Two of these join a gripper's palm to the servo disc that rolls it, one on each side of the palm. Datum: the disc's face, z = 0, with its axis at x = 0.

The disc is 20 mm across, with a 0.5 mm chamfer round its face, and has an M2.5 thread at x = 7 for this piece. The palm is a 2 mm plate standing on edge along the axis, its face at x = 1, and 21 mm wide. It has two M3 clearance holes, 6 mm above the disc and 5 mm either side of the axis. The same screws pass through both pieces and the palm.

If the gripper catches on furniture, 15 N pushes square to the palm, 110 mm from the disc. The servo stalls at 1.0 N m. Use is indoors and dry; expect repeated knocks. We build 3,000 robots a year, so 6,000 pieces.

The job is to turn a screw face through 90°, so a small bent angle does it: a foot on the disc and a tab on the palm. It is laser cut from 1.5 mm 5052-H32.

The snag sets the thickness. 15 N at 110 mm is 1,650 N mm, and it tips the pair about the far edge of the disc's flat face, 16.5 mm from the pulling screw. That screw sees 100 N, and the disc's far edge presses the other foot up with as much. From the screw to the middle of the tab is 5.25 mm, and the tab is 18.4 mm wide, so the pulled foot's stress is 100 × 5.25 / (18.4 × 1.5² / 6) = 76 MPa. The pressed foot has it worse: from the disc's edge to the middle of its tab is 7.75 mm, which makes 100 × 7.75 / (18.4 × 1.5² / 6) = 112 MPa. 5052-H32 yields at about 190 MPa, so the margin is 1.7.

The foot's outer edge is an arc of 10.3 mm radius, following the disc. The tab is 10.5 mm high, which puts the M3 holes clear of the bend. Clearance holes, 2.7 and 3.3 mm, let the two angles settle on palm and disc before the screws are tightened.

The part in CadQuery (millimetres):

```python
"""Wrist angle. Its foot lies on the horn at z = 0, its tab on the palm, which lies across x."""

import math
import cadquery as cq

T = 2  # plates and brackets, unless a piece has a thickness of its own; the inside bend radius is one thickness
M25_HOLE = 2.7
M3_HOLE = 3.3
HORN_R = 7
ANGLE_T, ANGLE_SCREW = 1.5, (6, 5)  # wrist angle: thickness, and its screws along and across the tab

t, face = ANGLE_T, T / 2
root, half = face + 2 * t, 9.2
height = 10.5

# the bent strip, seen from the side
angle = (
    cq.Workplane("XZ")
    .moveTo(12, 0)
    .lineTo(root, 0)
    .tangentArcPoint((face, 2 * t), relative=False)
    .lineTo(face, height)
    .lineTo(face + t, height)
    .lineTo(face + t, 2 * t)
    .tangentArcPoint((root, t), relative=False)
    .lineTo(12, t)
    .close()
    .extrude(half, both=True)
    .edges("|X and >Z")
    .fillet(3)
)

# the foot's round end
angle = angle.intersect(
    cq.Workplane("XY").circle(math.hypot(root, half) + 0.3).extrude(height)
)

# screw holes in the foot and the tab
angle = angle.cut(
    cq.Workplane("XY").center(HORN_R, 0).circle(M25_HOLE / 2).extrude(t)
)
angle = angle.cut(
    cq.Workplane("YZ")
    .workplane(offset=face)
    .pushPoints([(side * ANGLE_SCREW[1], ANGLE_SCREW[0]) for side in (-1, 1)])
    .circle(M3_HOLE / 2)
    .extrude(t)
)

result = angle
```
